A curved brace holds the wearer's thigh to the leg of an exoskeleton. It must lean 18° from the leg's flat inner side, and this part goes between the two.

- Leg side: a flat face with two 5.5 mm through holes, 30 mm apart up the leg. M5 screws come through them and stand out by 9 mm. They lie 4 mm to one side of the brace's middle.
- On the other leg they lie 4 mm to the other side. The same part must fit both legs.
- Brace side: a 4 mm plate with two holes for M5 × 10 screws, 22 mm apart across the leg.
- The brace's middle stands 15 mm off the leg, further at the top.
- Load: 900 N fore and aft from the strap, acting 95 mm off the leg.
- Worn next to clothing; 200 a year.

This is a solid block, 36 × 46 mm, with its top milled at 18°. It runs from 7.5 mm thick at the bottom to 22.5 at the top, and is 15 in the middle. The load tips it over an edge 14 mm from the leg's screws: 900 × 95 / 14 / 2 = 3.1 kN each, or 22 MPa on the threads, which 6061 takes. It is tumbled and anodised, since clothing rubs on it.

Four M5 threads at ±4 and ±15 mm go right through from the flat side. Each leg uses two of them, so one part number serves left and right. At the thin end the block is still 10.1 mm thick over the thread, so the 9 mm of screw doesn't come through under the brace.

The brace's two threads stand square to the sloping face, 9 mm deep, and take the 6 mm of screw below the brace.

The model, in CadQuery:

```python
"""Brace wedge."""

import math
import cadquery as cq

PITCH = {2.5: 0.45, 3: 0.5, 4: 0.7, 5: 0.8, 6: 1, 8: 1.25, 10: 1.5}

BRACE_TILT = 18
BRACE_BOLT = 15


def tapped(d, depth, drilled=0):
    core, drilled = round(d - PITCH[d], 2), drilled or depth + 2 * PITCH[d]
    tip = drilled + core / 2 * math.tan(math.radians(20))
    return (
        cq.Workplane("XZ")
        .polyline([(0, 0), (d / 2, 0), (d / 2, -depth), (core / 2, -depth), (core / 2, -drilled), (0, -tip)])
        .close()
        .revolve(360, (0, 0), (0, 1))
    )


rise = 23 * math.tan(math.radians(BRACE_TILT))

wedge = (
    cq.Workplane("YZ")
    .polyline([(-23, 0), (23, 0), (23, 15 + rise), (-23, 15 - rise)])
    .close()
    .extrude(18, both=True)
    .faces("<Z")
    .workplane(origin=(0, 0, 0))
    .rect(2 * 4, 2 * BRACE_BOLT, forConstruction=True)
    .vertices()
    .hole(5)
)

thread = tapped(5, 9).rotate((0, 0, 0), (1, 0, 0), BRACE_TILT)
for x in (11, -11):
    wedge = wedge.cut(thread.translate((x, 0, 15)))

result = wedge
```
